A furnace door weighing 1.6 kN rises 465 mm on wheels of 110 mm diameter, and this upright guides the two wheels on one side, standing on the sill with its outer face 62 mm from the door's flank. Above the sill the axles sit at 140 and 420 mm with the door shut; their ends stand 52 mm out from the flank, and 12 mm cams behind the wheels press the door home. The guide also holds two flush M18 x 1 sensors of 5 mm range that see an axle's end with the door shut and open, an M12 stop above the raised upper wheel (up to 1.9 kN), and a 20 mm bolt that slides under the raised lower wheel; 20 are needed a year beside a hot opening.

Wheel and cam need 110 + 12 = 122 mm. A channel 140 wide with 8 mm walls has 124 inside, so the wheel is held at the cams and runs free between them. The flanges are 58 deep and end 4 mm from the door's flank.

No rolled channel has this section: UPN 140 has sloped flanges 10 mm thick and only 140 - 20 = 120 mm inside, too little for wheel and cam. So the piece is welded from 8 mm S235 flats, a web 140 wide and two flanges 50 wide, all sawn to 965 mm. The flanges' edges are bevelled and welded from outside and the seams dressed flush, which keeps the inside clear; the piece is straightened before it is drilled. The raised upper wheel reaches 940, the stop's thread sits just above it at 946, and a little web remains over that.

All holes lie in the web on the axles' line, 5 mm off the guide's middle. The sensor threads are at 140 and 885. The axle ends pass 2 mm from the web, so a sensor sunk 1 mm works at 3 of its 5 mm and cannot be struck. The bolt's 21 mm hole is at 535, which puts the bolt 5 mm under the raised wheel.

The model, in CadQuery:

```python
"""Front guide."""

import cadquery as cq

SIDES = (-1, 1)
PORCH_Y = 3195
POST_W = 140
POST_D = 58
POST_T = 8
DOOR_H = 560
DOOR_LIFT = 465
WHEEL_D = 110
WHEEL_PITCH = 280
CAM_H = 12
WHEEL_Y = PORCH_Y + POST_W - POST_T - CAM_H - WHEEL_D / 2
WHEEL_Z = [(DOOR_H + s * WHEEL_PITCH) / 2 for s in SIDES]  # heights on the guides count from the sill plate
TRACK = PORCH_Y + POST_W / 2 - WHEEL_Y  # the axles run so far off the guides' middle
DOOR_STOP_D, GUIDE_L = 12, 965
DOOR_STOP_Z = WHEEL_Z[1] + DOOR_LIFT + (WHEEL_D + DOOR_STOP_D) / 2
SENSOR_D = 18
DOOR_SENSOR_Z = (WHEEL_Z[0], WHEEL_Z[1] + DOOR_LIFT)
LOCK_D = 20
LOCK_BORE = 21
LOCK_Z = WHEEL_Z[0] + DOOR_LIFT - (WHEEL_D + LOCK_D) / 2 - 5


def channel(length, w=POST_W, depth=POST_D, t=POST_T):
    """Along z, open toward +x."""
    inside = cq.Workplane("XY", origin=(t, 0, 0)).box(depth - t, w - 2 * t, length, centered=(False, True, False))
    return cq.Workplane("XY").box(depth, w, length, centered=(False, True, False)).cut(inside)


STOP_HOLES = [(s * TRACK, DOOR_STOP_Z) for s in SIDES]  # in the rear and the front guide
SENSOR_HOLES, LOCK_HOLE = [(TRACK, z) for z in DOOR_SENSOR_Z], (TRACK, LOCK_Z)

guide = (
    channel(GUIDE_L)
    .copyWorkplane(cq.Workplane("YZ"))
    .pushPoints([STOP_HOLES[1]])
    .circle(DOOR_STOP_D / 2)
    .cutBlind(POST_T)
    .pushPoints([LOCK_HOLE])
    .circle(LOCK_BORE / 2)
    .cutBlind(POST_T)
    .pushPoints(SENSOR_HOLES)
    .circle(SENSOR_D / 2)
    .cutBlind(POST_T)
)

result = guide
```
